We need a ring that clamps a regulator's diaphragm and relief gasket to the piston above them. Depths count down from the piston's underside.
- The piston is acetal. Its 9 mm stud ends at 3.2 mm.
- The diaphragm's eye surrounds the stud out to 11.2 mm diameter and is 2.05 mm thick when free. It must seal at 8 bar.
- A gasket, 6.4 mm across, sits in the stud's end and stands 0.3 mm out of it. It must be pressed flush.
- A 4 mm push rod reaches the gasket from below. When the gasket lifts off, air must pass round the rod to a 1.5 mm hole.
- The ring also ends the piston's stroke. It meets a fixed 8.9 mm boss at 6.5 mm depth after 2.5 mm of travel, with 280 N from the spring.
- Assembly is by hand, with nothing to adjust, and the joint is never opened.
- 50,000 a year.

Two pieces of rubber need the right squeeze from one ring, with no adjusting. The ring is moulded in acetal, like the piston, so that ultrasound can weld it to the stud.

The stud's end lands on an inner lip 0.8 mm thick, and that contact sets everything else. The ring's upper face stops 1.75 mm below the piston and squeezes the 2.05 mm eye by 15%. The lip presses the gasket flush. The socket is drawn as welded, 8.94 mm across on the 9 mm stud. Moulded to that size it would fail, as 0.03 mm a side is too little to melt; a shear joint this small needs 0.2 to 0.3 mm. Before the mould is made, the socket must be changed to 8.5 mm across, with a lead-in 9.1 mm across and 0.5 mm deep at its mouth to centre it on the stud.

At 12 mm outside, the ring covers the whole eye. The 5.2 mm hole holds the gasket by 0.6 mm all round. It leaves 8.7 mm² round the rod, against 1.8 mm² in the relief hole, so it doesn't throttle the relief.

The ring is 2.25 mm high, and its underside meets the boss after exactly 2.5 mm. The contact ring there is about 35 mm², so 280 N gives 8 MPa.

CAD program (CadQuery, mm):

```python
"""Diaphragm retainer. Welded on the piston's stud by ultrasound, it clamps the diaphragm's eye and the relief gasket.

Heights count up from the ring's underside, which lies STUD_L below the piston's underside.
"""

from math import radians, tan
import cadquery as cq

DRAFT = 0.6
EDGE = 0.3
MEMBRANE = 1.05
EYE_H = 1
EYE_SQUEEZE = 0.3
RETAINER_D = 12
RETAINER_BORE = 5.2
STUD_D = 9
STUD_L = 4
GASKET_LIP = 0.8


def lean(height, angle=DRAFT):
    """What the draft takes off a wall of this height."""
    return abs(height) * tan(radians(angle))


r, hole, top = RETAINER_D / 2, RETAINER_BORE / 2, STUD_L - MEMBRANE - EYE_H + EYE_SQUEEZE
bore = STUD_D / 2 - 0.03  # the shear joint is drawn as welded
retainer = (
    cq.Workplane("XZ")
    .polyline([(hole + EDGE, 0), (r - lean(top), 0), (r, top), (bore, top), (bore, GASKET_LIP), (hole, GASKET_LIP), (hole, EDGE)])
    .close()
    .revolve(360, (0, 0), (0, 1))
)

result = retainer
```
